- Joins a fuse tube to the trunnion it folds on, and latches the two rigid until the fuse melts.
- Datum: the toggle pin's axis. The tube's axis is 25 mm ahead of it.
- Tube: 28 mm outside, its lower end 22 mm below the datum. Two 4 mm cross pins at datum height, 15 mm either side of the tube's axis, lie in its groove.
- Toggle pin: 6 mm through the near side, stepped to 4.5 mm for the far side, where it is peened.
- Trunnion: 18 mm wide, with a boss of 6.2 mm radius round the toggle pin; below the boss its front face, 2.5 mm ahead of the datum and up to 23 mm below it, is the stop. Folded back 60°, the part lands on a second face, 7 mm from the datum.
- A catch hooks the part from the front, 6.2 mm ahead and 30 to 33.5 mm below.
- Room: it lifts out between contacts 39 mm apart.
- Loads: 100 N at the catch; fault recoil through the toggle pin, not yet measured.
- Hot gas, weather. 20,000 a year.

Socket, arms and latch face must stay in line through slams and hot gas, so they are one investment casting in aluminium bronze. The socket is cored, and the pin holes are drilled in a jig.

The sleeve is 34 mm across and 41 mm long. Its 28.3 mm socket leaves 0.15 mm all round for glue. The tube's end stands 2 mm out below it. Beads bring the sleeve to 35.2 mm, which passes the contacts with 1.9 mm a side.

Two arms, each 4.5 mm thick, reach back to the toggle pin and stand 19 mm apart, so the trunnion has 0.5 mm a side. The far hole is smaller, so the pin's shoulder bears on that arm and peening can't squeeze the trunnion.

Between the arms a tongue 18 mm wide and 3.5 mm thick hangs down. Its back butts on the trunnion; its front leaves the catch 0.2 mm. With 100 N at its tip, about 9 mm from the root, it sees some 25 MPa.

CAD program (FreeCAD, mm):

```python
"""Bottom ferrule.

The origin is on the tube's axis at the sleeve's lower end; x points ahead, z up, and the near side is at -y.
The brief's datum, the toggle pin's axis, is at x = -25, z = 20.
"""

import math

import FreeCAD as App
import Part
from FreeCAD import Vector

PIN_D = 4
PIN_L = 24
PIN_OFFSET = 15
PIN_BOSS_D = 9
BRIDGE_X = 18
PIVOT_X = 139
PIVOT_Z = -203
TUBE_X = 172
FERRULE_D = 34
SOCKET_D = 28.3
BEAD = 0.6
LOW_FERRULE_Z, LOW_FERRULE_H = -186, 41
TOGGLE_D = 6
TOGGLE = (8, 37)
TOGGLE_BOSS_D = 13
TOGGLE_STEP_D = 4.5
BODY_W = 18
ARMS_W = 28
SIDE_GAP = 0.5
BUTT_X = 10.5
LATCH_X = 14
LATCH_Z = 3.5
Y = Vector(0, 1, 0)
Z = Vector(0, 0, 1)


def rounded(corners):
    """A face in the XZ plane from corners (u, v) or (u, v, radius)."""
    points = [Vector(c[0], 0, c[1]) for c in corners]
    arcs, ends = [], []
    for i, corner in enumerate(corners):
        p = points[i]
        if len(corner) < 3:
            arcs.append(None)
            ends.append((p, p))
            continue
        radius = corner[2]
        a = (points[i - 1] - p).normalize()
        b = (points[(i + 1) % len(points)] - p).normalize()
        half = a.getAngle(b) / 2
        start = p + a * (radius / math.tan(half))
        end = p + b * (radius / math.tan(half))
        middle = p + (a + b).normalize() * (radius / math.sin(half) - radius)
        arcs.append(Part.Arc(start, middle, end).toShape())
        ends.append((start, end))
    edges = []
    for i, arc in enumerate(arcs):
        if arc:
            edges.append(arc)
        edges.append(Part.LineSegment(ends[i][1], ends[(i + 1) % len(ends)][0]).toShape())
    return Part.Face(Part.Wire(edges))


def pin_places(z):
    """The two pins that pass a ferrule, tangent to the floor of the tube's groove."""
    return [Vector(x, 0, z) for x in (-PIN_OFFSET, PIN_OFFSET)]


LOW_PIN_H = PIVOT_Z + TOGGLE[1] - LOW_FERRULE_Z
TO_PIVOT = Vector(PIVOT_X - TUBE_X, 0, PIVOT_Z - LOW_FERRULE_Z)  # the pivot that the trunnion swings on, seen from the origin
TOGGLE_PLACE = TO_PIVOT + Vector(TOGGLE[0], 0, TOGGLE[1])


def toggle_arm():
    """Arm for the toggle pin, on the -y side."""
    reach = TUBE_X - PIVOT_X
    boss_r = TOGGLE_BOSS_D / 2
    x, z = TOGGLE_PLACE.x, TOGGLE_PLACE.z
    end_x = x + reach - TOGGLE[0] - 8
    y = -ARMS_W / 2
    top, bottom = Vector(x, y, z + boss_r), Vector(x, y, z - boss_r)
    end_top, end_bottom = Vector(end_x, y, z + boss_r), Vector(end_x, y, z - boss_r)
    outline = Part.Wire([
        Part.Arc(top, Vector(x - boss_r, y, z), bottom).toShape(),
        Part.LineSegment(bottom, end_bottom).toShape(),
        Part.LineSegment(end_bottom, end_top).toShape(),
        Part.LineSegment(end_top, top).toShape(),
    ])
    arm = Part.Face(outline).extrude(Y * ((ARMS_W - BODY_W) / 2 - SIDE_GAP))
    outer = [e for e in arm.Edges
             if abs(e.BoundBox.YMin - y) < 0.01 and abs(e.BoundBox.YMax - y) < 0.01
             and e.CenterOfMass.x < end_x - 0.1]
    return arm.makeFillet(1, outer)


def bottom_ferrule_casting():
    r, h = FERRULE_D / 2, LOW_FERRULE_H
    body = rounded([(0, 0), (r + BEAD, 0, 0.5), (r + BEAD, 3), (r, 4), (r, h - 4), (r + BEAD, h - 3), (r + BEAD, h, 0.5), (0, h)])
    body = body.revolve(Vector(0, 0, 0), Z, 360)

    arm = toggle_arm()
    other_arm = arm.mirror(Vector(0, 0, 0), Y)

    # bridge round the rear pin
    bridge_w = BODY_W + 2
    bridge = Part.makeBox(r, bridge_w, TOGGLE_BOSS_D, Vector(-BRIDGE_X, -bridge_w / 2, LOW_PIN_H - TOGGLE_BOSS_D / 2))

    # the tongue: it butts on the trunnion, and the catch hooks its tip
    detent = rounded([(BUTT_X, LATCH_Z, 0.8), (LATCH_X, LATCH_Z), (LATCH_X, 14, 3), (21, 18), (21, 24), (BUTT_X, 24, 2)])
    detent = detent.translated(TO_PIVOT - Y * (BODY_W / 2)).extrude(Y * BODY_W)

    pin_boss = Part.makeCylinder(PIN_BOSS_D / 2, PIN_L, pin_places(LOW_PIN_H)[1] - Y * (PIN_L / 2), Y)

    casting = body.multiFuse([arm, other_arm, bridge, detent, pin_boss]).removeSplitter()
    socket = Part.makeCylinder(SOCKET_D / 2, 3 * h, Vector(0, 0, -h))
    return casting.cut(socket).removeSplitter()


ferrule = bottom_ferrule_casting()
for place in pin_places(LOW_PIN_H):
    ferrule = ferrule.cut(Part.makeCylinder(PIN_D / 2, 2 * ARMS_W, place - Y * ARMS_W, Y))
ferrule = ferrule.cut(Part.makeCylinder(TOGGLE_STEP_D / 2 + 0.05, 2 * ARMS_W, TOGGLE_PLACE - Y * ARMS_W, Y))
ferrule = ferrule.cut(Part.makeCylinder(TOGGLE_D / 2 + 0.05, ARMS_W, TOGGLE_PLACE, -Y))

result = ferrule
Part.show(result)
```
